When power fails, a solenoid drops a 4 mm pin into a toothed star on a robot joint's motor shaft. This part holds the solenoid and takes the star's blow into the housing.

Datum: the pin's axis, with x pointing away from the joint's axis.
- Solenoid nose: thread M6 × 0.5, 4 mm long.
- Two housing bosses, Ø7, with M4 threads at x = 5.5, y = ±12.5 mm. Button heads are Ø7.6.
- The boss tops lie 0.7 mm above the star.
- In the smallest joint, spinning parts come within 5.2 mm of the pin's axis.
- Side load on the pin, in the largest joint: first a blow, as the star carries about 0.23 J at full speed; then about 26 N while the star slips on its shaft (0.64 N m at 25 mm).
- The same part serves all six joints of an arm, so 15,000 are needed a year.

One flat piece can lie straight on the bosses, with its underside just 0.7 mm above the star, so the pin is guided close to where it is hit.

S235 sheet 4 mm thick gives eight turns of the fine thread; aluminium would wear sooner under repeated blows. At 15,000 a year a blanking die pays, and zinc plating keeps rust out of the brake.

The outline is a Ø9.2 hub with two 6 mm arms to Ø7.6 eyes, which match the screw heads. The hub clears the spinning parts by 0.6 mm in the smallest joint and still has 1.6 mm round its thread. Radii of 2 mm join the arms to hub and eyes.

If pin, star and bracket give 0.4 mm between them, the blow peaks at 2 × 0.23 J / 0.4 mm, or 1.15 kN. It acts about 3.4 mm below the middle of the sheet, and bending and pull together stress the arms to about 150 MPa, of the 235 MPa that S235 bears. The 0.4 mm is a guess, so stops from full speed in the largest joint must show that the arms stay straight and the screws hold before the die is made.

The rims of hub and eyes are much thinner than the sheet and would tear if the holes were punched. So the two 4.5 mm holes and the thread's core are drilled in a jig after blanking, and the centre is tapped.

CAD program (CadQuery, mm):

```python
"""Brake bracket."""

import math
import cadquery as cq

CLEAR = {2.5: 2.9, 3: 3.4, 4: 4.5, 6: 6.6, 8: 9}
NOSE_D = 6
BRACKET_T = 4
BRACKET_HUB = 4.6
BRACKET_ARM = 6
BRACKET_EYE = 3.8
BRACKET_HOLES = ((5.5, -12.5), (5.5, 12.5))


def make_brake_bracket():
    """It seats the pin's guide just above the star, and takes the star's blow into the housing."""
    bracket = cq.Workplane("XY").circle(BRACKET_HUB).extrude(BRACKET_T)
    for x, y in BRACKET_HOLES:
        arm = (
            cq.Workplane("XY")
            .center(x / 2, y / 2)
            .slot2D(math.hypot(x, y) + BRACKET_ARM, BRACKET_ARM, math.degrees(math.atan2(y, x)))
            .extrude(BRACKET_T)
        )
        eye = cq.Workplane("XY").center(x, y).circle(BRACKET_EYE).extrude(BRACKET_T)
        bracket = bracket.union(arm).union(eye)
    bracket = bracket.faces("%PLANE and #Z").edges("|Z").fillet(2)
    return (
        bracket.faces(">Z")
        .workplane(origin=(0, 0, 0))
        .hole(NOSE_D)
        .pushPoints(BRACKET_HOLES)
        .hole(CLEAR[4])
    )


result = make_brake_bracket()
```
